Here is the housing that joins a planetary gearhead to its motor and holds the first gear stage. Zero is the motor's front face.

Motor side: a 13.97 mm pilot, 2.5 mm long, and a 6 mm collar on the shaft up to 4 mm. Six M2 x 8 screws on a 20 mm circle, heads 3.8 x 2 mm, must go 4.5 mm into the motor. A loose thrust washer, 21.7 mm across, lies at 6.3 mm, and nothing may stand above that level under it.

Gear side: a thin toothed ring, 25.97 mm outside, from 6.3 to 11.3 mm, which must stay round. The next case part enters with a 25.97 mm spigot from 11.5 mm and has its 30 mm shoulder at 19 mm. Four M1.6 screws on a 27 mm circle come through it and end at 3.5 mm, 15 degrees from the nearest M2 screw. The toothed ring and the spigot each have four grooves, down to 12.6 mm from the axis, that let these screws pass.

It carries 0.5 N m. 3,000 a year.

All the fits are round and share one axis, so I turn the housing from aluminium 6061-T6, then drill, tap and anodise it.

It is 30 mm across and 19 mm long, with a 6.3 mm floor. A 14 mm hole takes the motor's pilot. One 26 mm bore takes both the toothed ring and the next part's spigot, so they line up. The ring has 0.03 mm of clearance and is bonded, because a press fit would strain it and the 2 mm wall.

The M2 heads seat at 3.5 mm in 4.2 mm counterbores, so they lie 0.8 mm below the washer. With the 15 degree offset, at least 1.7 mm of metal stays between each counterbore and the nearest M1.6 thread.

Those threads are cut in the floor, and the screws engage 2.8 mm. Above it their 1.8 mm holes break into the bore, because the wall is too thin to enclose them.

CAD program (build123d, mm):

```python
"""Input housing."""

from build123d import *

EDGE = 0.2  # broken edge
LEAD = 0.3  # lead-in chamfer
M1_6 = 1.6
M1_6_CLEAR = 1.8
M2_CLEAR = 2.2
MOTOR_PILOT_D = 14
MOTOR_SCREWS = 6
MOTOR_SCREW_CIRCLE = 20
MOTOR_SCREW_ANGLE = 15
GEARHEAD_D = 30
HOUSING_L = 19
CASE_SCREWS = 4
CASE_SCREW_CIRCLE = 27
HOUSING_FLOOR_Z = 6.3
SEAT_D = 26
MOTOR_HEAD_Z, COUNTERBORE_D = 3.5, 4.2


def chamfered(corners):
    """The points (r, z) of a half section from its corners (d, z) or (d, z, chamfer)."""
    points = [Vector(c[0] / 2, c[1]) for c in corners]
    out = []
    for k, (corner, p) in enumerate(zip(corners, points)):
        ways = [(points[k - 1] - p), (points[(k + 1) % len(points)] - p)]
        out += [p + way.normalized() * corner[2] for way in ways] if len(corner) > 2 else [p]
    return [(p.X, p.Y) for p in out]


def half_section(corners):
    """A turned piece's half section, in the plane XZ."""
    return Plane.XZ * Face(Wire.make_polygon(chamfered(corners)))


HOUSING_SECTION = [
    (MOTOR_PILOT_D, 0, LEAD), (GEARHEAD_D, 0, LEAD), (GEARHEAD_D, HOUSING_L, EDGE), (SEAT_D, HOUSING_L, LEAD),
    (SEAT_D, HOUSING_FLOOR_Z), (MOTOR_PILOT_D, HOUSING_FLOOR_Z, EDGE)]

with BuildPart() as housing:
    revolve(half_section(HOUSING_SECTION), Axis.Z)
    with Locations((0, 0, HOUSING_FLOOR_Z)):
        with PolarLocations(MOTOR_SCREW_CIRCLE / 2, MOTOR_SCREWS, MOTOR_SCREW_ANGLE):
            CounterBoreHole(M2_CLEAR / 2, COUNTERBORE_D / 2, HOUSING_FLOOR_Z - MOTOR_HEAD_Z)
        with PolarLocations(CASE_SCREW_CIRCLE / 2, CASE_SCREWS):
            Cylinder(M1_6_CLEAR / 2, HOUSING_L, align=(Align.CENTER, Align.CENTER, Align.MIN), mode=Mode.SUBTRACT)
            Hole(M1_6 / 2)

result = housing.part
```
